Four of these join the legs of a spraying drone to its skids, 480 a year.

Both tubes are aluminium, 20 mm outside with 1.2 mm walls. Their axes cross at right angles; that crossing is zero. The skid runs straight through. The leg ends 12 mm from zero and is drilled for an M3 bolt 22 mm from its end, parallel to the skid. The skid has an M3 hole at zero, square to both tubes.

The leg is glued into its seat, as well as bolted, and must not rock there. The skid has to slide through from one end during assembly. A clamp slides along the leg later, so stay within 100 mm of zero on that side.

A landing at 2 g with a full tank can put 530 N on one leg, and the leg leans 20.5 degrees from upright. Expect mud, stubble and chemicals.

At 480 a year, a shape with three tubular mouths is worth a mould. Glass-filled nylon stands the knocks. The mould parts through both tubes' axes, with a slide in each mouth.

Slides need draft, and the two tubes tolerate it differently. The skid only has to pass, so its bore is 20.1 mm in the middle and widens by 0.6 degrees a side toward both mouths. The leg must not rock, so its seat is moulded at 19 mm and bored straight to 20.1 mm. The glue fills the 0.05 mm a side that this leaves.

That seat is 36 mm deep and ends above the skid, where the leg stands on a saddle. The sleeve round it is 27 mm across, with walls of 3.45 mm. If the M3 bolt alone took the landing, it would press on them with 530 / (2 x 3.45 x 3) = 26 MPa.

The skid's sleeve is 28 mm across and 44 mm long. The bolt holes are drilled in a jig.

The model, in FreeCAD:

```python
"""Skid tee."""

import math
import FreeCAD as App
import Part
from FreeCAD import Vector

CLEAR = {3: 3.4, 4: 4.5, 5: 5.5, 6: 6.6}
LEAD_IN = 0.5
SOCKET_D = 35
LEG_BORE = 20.1
LEG_CORE = 19  # the legs' seats are moulded under size and bored
DRAFT = 0.6  # on the moulded fittings
FITTING_D = 28
LEG_START = 12
LEG_BOLT = 22
TEE_L, TEE_H, TEE_D = 44, 48, 27
TAPER = math.tan(math.radians(DRAFT))

X = Vector(1, 0, 0)
Y = Vector(0, 1, 0)
Z = Vector(0, 0, 1)


def hole(mouth, out, d, depth):
    """A round hole from its mouth down into the piece; out points out of the piece."""
    return Part.makeCylinder(d / 2, depth, mouth - out * depth, out)


def cored(mouth, out, d, depth):
    """A moulded hole from its mouth down into the piece; it has the diameter d at its bottom."""
    return Part.makeCone(d / 2, d / 2 + depth * TAPER, depth, mouth - out * depth, out)


def lead_in(mouth, out, d, width=LEAD_IN):
    return Part.makeCone(d / 2 - width, d / 2 + width, 2 * width, mouth - out * (2 * width), out)


LEG_MOUTH = Vector(0, 0, TEE_H)


def skid_tee_moulding():
    start = Vector(0, -TEE_L / 2, 0)
    tee = Part.makeCylinder(FITTING_D / 2, TEE_L, start, Y)
    tee = tee.fuse(Part.makeCylinder(TEE_D / 2, TEE_H)).removeSplitter()
    tee = tee.cut(cored(LEG_MOUTH, Z, LEG_CORE, TEE_H - LEG_START / 2))
    tee = tee.cut(lead_in(LEG_MOUTH, Z, LEG_BORE))
    saddle = Part.makeCylinder(LEG_START, TEE_L, start, Y)  # the saddle on which the leg stands
    tee = tee.fuse(saddle).removeSplitter()
    for way in (-1, 1):
        out = Y * way
        mouth = out * (TEE_L / 2)
        tee = tee.cut(cored(mouth, out, LEG_BORE, TEE_L / 2))
        tee = tee.cut(lead_in(mouth, out, LEG_BORE + TEE_L * TAPER))
    return tee.removeSplitter()


tee = skid_tee_moulding()
tee = tee.cut(hole(LEG_MOUTH, Z, LEG_BORE, TEE_H - LEG_START))
tee = tee.cut(hole(Vector(0, -SOCKET_D, LEG_START + LEG_BOLT), Y * -1, CLEAR[3], 2 * SOCKET_D))
tee = tee.cut(hole(Vector(SOCKET_D, 0, 0), X, CLEAR[3], 2 * SOCKET_D))

result = tee.removeSplitter()
Part.show(result)
```
